Telescoping stainless sheets cover a gap in the middle of a vehicle. This part guides their left-hand edges, seen from the front, along a steel deck. Datum: vehicle centreline, y to the rear, z = 0 on the deck.

- Five sheets, each 2 mm thick, with outer faces 365, 360, 355, 350 and 345 from the centreline and lower edges at z = 4.
- They sweep y = -92 to 331, -139 to 212, -186 to 93 and -233 to -26; the fifth is fixed and ends at -145.
- The guide must never be the end stop for the four that move.
- A sixth sheet, outer face at 370, passes over at z = 9, followed at the same height by a hood with its outer face at 372. The gap below them should not be open to view or dirt.
- Deck: free from 320 outwards, y = -345 to 337, tapped M5 at 331 (y = -300, 0, 300) and at 358.5 (y = -318). The last screw also holds the fixed sheet, by a tab 3 thick that lies on the guide.
- Sheets and deck may disagree by 1.5 mm.
- Runs dry. 40 a year.

Steel edges sliding dry on a steel deck would squeal and score, so the guide is acetal, milled from one strip 672 x 58. Forty a year don't justify a mould.

The base is 8 thick with five grooves 4 deep, so each sheet's edge runs on the groove's floor. Grooves are 3.1 wide for 2 mm sheet: loose enough for bent edges, while 1.9 of plastic remains between neighbours.

Each moving sheet's groove runs 10 past its travel at both ends, so the guide never stops it. The outermost simply runs out at the rear end.

The sixth sheet clears the base by 1. Outside it a lip 6 wide rises to 22 and hides that gap. The lip also keeps out what is swept along the deck, but 4 stays open above, between sheet and lip, because the hood needs the room. Dirt can fall in there, so the brief is not yet met. A strip brush must be screwed to the outside of the lip, its bristles lying across the top and reaching 10 inwards to the sheet; the hood bends them back by 2. Until it is fitted, dirt that falls in must be vacuumed out.

The four screw holes are 8 mm for M5, under wide washers, the fourth of which lies on the fixed sheet's tab. That gives 1.5 of adjustment each way, so the guide is set to the sheets and then tightened.

The model, in build123d:

```python
"""Left leaf guide; the leaves are the sheets. The origin lies on the deck, 370 left of the vehicle's centreline as seen from the front; x points to the centreline, y to the rear."""

from build123d import *

DECK_TOP = 260
REAR_LIFT_Y = 1130
LIFT_Y = 550
SLIDE_RANGE = (-240, 120)
LEAF_T = 2
LEAF_STEP = 5
LEAF_PITCH = 95
LEAF_L = 135
LEAF_X = 370
LEAF_FOOT = 264
LEAF_TAB_AT = (358.5, -318)
SLIDE_HOOD_Y = (290, REAR_LIFT_Y - LIFT_Y - 26)
GUIDE_X, GUIDE_Y, GUIDE_T, GUIDE_LIP, GROOVE_W = (322, 380), (-335, 337), 8, (6, 22), 3.1
GROOVE_RUN_OUT = 10  # past both ends of each leaf's travel, so that the guide never stops it
GUIDE_SCREWS = [(331, y) for y in (-300, 0, 300)]
SETTING_HOLE = 8  # for M5 under a wide washer: the guide is set to the leaves, 1.5 either way
CUT = Mode.SUBTRACT
STANDING = (Align.CENTER, Align.CENTER, Align.MIN)
HANGING = (Align.CENTER, Align.CENTER, Align.MAX)


def moved(points, by):
    return [(x + by[0], y + by[1]) for x, y in points]


def patch(xs, ys, radius=0, mode=Mode.ADD):
    """A rectangle of the open sketch, between limits."""
    with Locations((sum(xs) / 2, sum(ys) / 2)):
        if radius:
            RectangleRounded(abs(xs[1] - xs[0]), abs(ys[1] - ys[0]), radius, mode=mode)
        else:
            Rectangle(abs(xs[1] - xs[0]), abs(ys[1] - ys[0]), mode=mode)


def block(xs, ys, zs, radius=0, mode=Mode.ADD):
    """A pad or pocket between limits, its upright corners rounded."""
    with BuildSketch(Plane.XY.offset(min(zs))) as plan:
        patch(xs, ys, radius)
    extrude(plan.sketch, abs(zs[1] - zs[0]), mode=mode)


def boss(diameter, ends, points=((0, 0),), plane=Plane.XY, mode=Mode.ADD):
    """Round pads or bores, square to a plane, between two heights above it."""
    with Locations(*[plane.location * Pos(x, y, min(ends)) for x, y in points]):
        Cylinder(diameter / 2, abs(ends[1] - ends[0]), align=STANDING, mode=mode)


def face_at(face):
    return face if isinstance(face, Plane) else Plane.XY.offset(face)


def holes(diameter, points, face, depth, mouth=0):
    """Holes into a face (a plane or a height), with a 90 degree mouth if one is given."""
    boss(diameter, (-depth, 0), points, face_at(face), CUT)
    if mouth:
        with Locations(*[face_at(face).location * Pos(x, y) for x, y in points]):
            Cone(diameter / 2, mouth / 2, (mouth - diameter) / 2, align=HANGING, mode=CUT)


def leaf_front(k):
    return SLIDE_HOOD_Y[0] - LEAF_PITCH * (k + 1)


def leaf_range(k):
    return [end * (5 - k) / 5 for end in SLIDE_RANGE]


def leaf_grooves():
    """Middle and ends of the groove that each leaf's wall runs in."""
    ends = [(leaf_front(k) + leaf_range(k)[0] - GROOVE_RUN_OUT, leaf_front(k) + LEAF_L + leaf_range(k)[1] + GROOVE_RUN_OUT) for k in range(1, 5)]
    ends.append((GUIDE_Y[0] - 3, leaf_front(5) + LEAF_L + 2))
    return [(LEAF_X - (k + 1) * LEAF_STEP - LEAF_T / 2, ys) for k, ys in enumerate(ends)]


def make_right_leaf_guide():
    with BuildPart() as part:
        block((GUIDE_X[0] - LEAF_X, GUIDE_X[1] - LEAF_X), GUIDE_Y, (0, GUIDE_LIP[1]))
        block((GUIDE_X[0] - LEAF_X, GUIDE_X[1] - LEAF_X - GUIDE_LIP[0]), GUIDE_Y, (GUIDE_T, GUIDE_LIP[1]), mode=CUT)
        with BuildSketch(Plane.XY.offset(LEAF_FOOT - DECK_TOP)):
            for x, ys in leaf_grooves():
                with Locations((x - LEAF_X, sum(ys) / 2)):
                    SlotOverall(ys[1] - ys[0], GROOVE_W, rotation=90)
        extrude(amount=GUIDE_T, mode=CUT)
        holes(SETTING_HOLE, moved([*GUIDE_SCREWS, LEAF_TAB_AT], (-LEAF_X, 0)), GUIDE_T, GUIDE_T)
    return part.part


piece = make_right_leaf_guide()
plane = Plane.YZ

with BuildPart() as part:
    mirror(piece, plane)

result = part.part
```
